- Seals the joint between a fixed suction nozzle and the removable dust bin that stands over it.
- Heights are from the floor.
- Nozzle: flat top at z 19, 19 x 80 mm with 6 mm corners; central opening 9 x 70 mm with 2 mm corners.
- Screw heads on the nozzle, 4.2 mm wide, 44 mm either side of the opening's centre.
- Bin: flat floor at z 21 when seated, with a matching 9 x 70 mm opening. It comes down from above and is lifted off at every emptying.
- Only the bin's own weight, about 1 N, and a lid with 0.3 mm of play hold the joint shut.
- Suction up to about 900 Pa; the air carries dust and grit.
- 100,000 a year.

The gap is 2 mm and little weight closes it, so the seal must be very soft. I use polyurethane foam 3 mm thick, which the seated bin squeezes by a third. That leaves some reserve for a bin that sits slightly high.

The ring is 3.2 mm wide. Its opening is 9.8 x 70.8 mm, 0.4 mm back from the nozzle's edge all round, so that the squeezed foam stays out of the dusty stream. Outside it measures 16.2 x 77.2 mm. That keeps it 1.4 mm inside the nozzle's flange and more than 3 mm away from the screw heads.

It is glued to the nozzle, not to the bin, so it stays in the robot when the bin is emptied and washed. A flat ring like this is cut from sheet in one stroke.

The model, in CadQuery:

```python
"""Nozzle seal, not yet squeezed. Here z = 0 is its underside, which lies on the nozzle's top, 19 mm above the floor; x (forward) and y are from the robot's centre."""

import cadquery as cq

SLOT = (20.5, 29.5, -35, 35)  # 5.4 L/s rise through it at 8.6 m/s


def oblong(x0, x1, y0, y1, r, grow, height):
    return (
        cq.Workplane("XY", origin=((x0 + x1) / 2, (y0 + y1) / 2, 0))
        .rect(x1 - x0 + 2 * grow, y1 - y0 + 2 * grow)
        .extrude(height)
        .edges("|Z")
        .fillet(r)
    )


thickness = 3  # soft polyurethane foam, squeezed by 30 to 33%
outer = oblong(*SLOT, 5.6, 3.6, thickness)
inner = oblong(*SLOT, 2.4, 0.4, thickness)

result = outer.cut(inner)
```
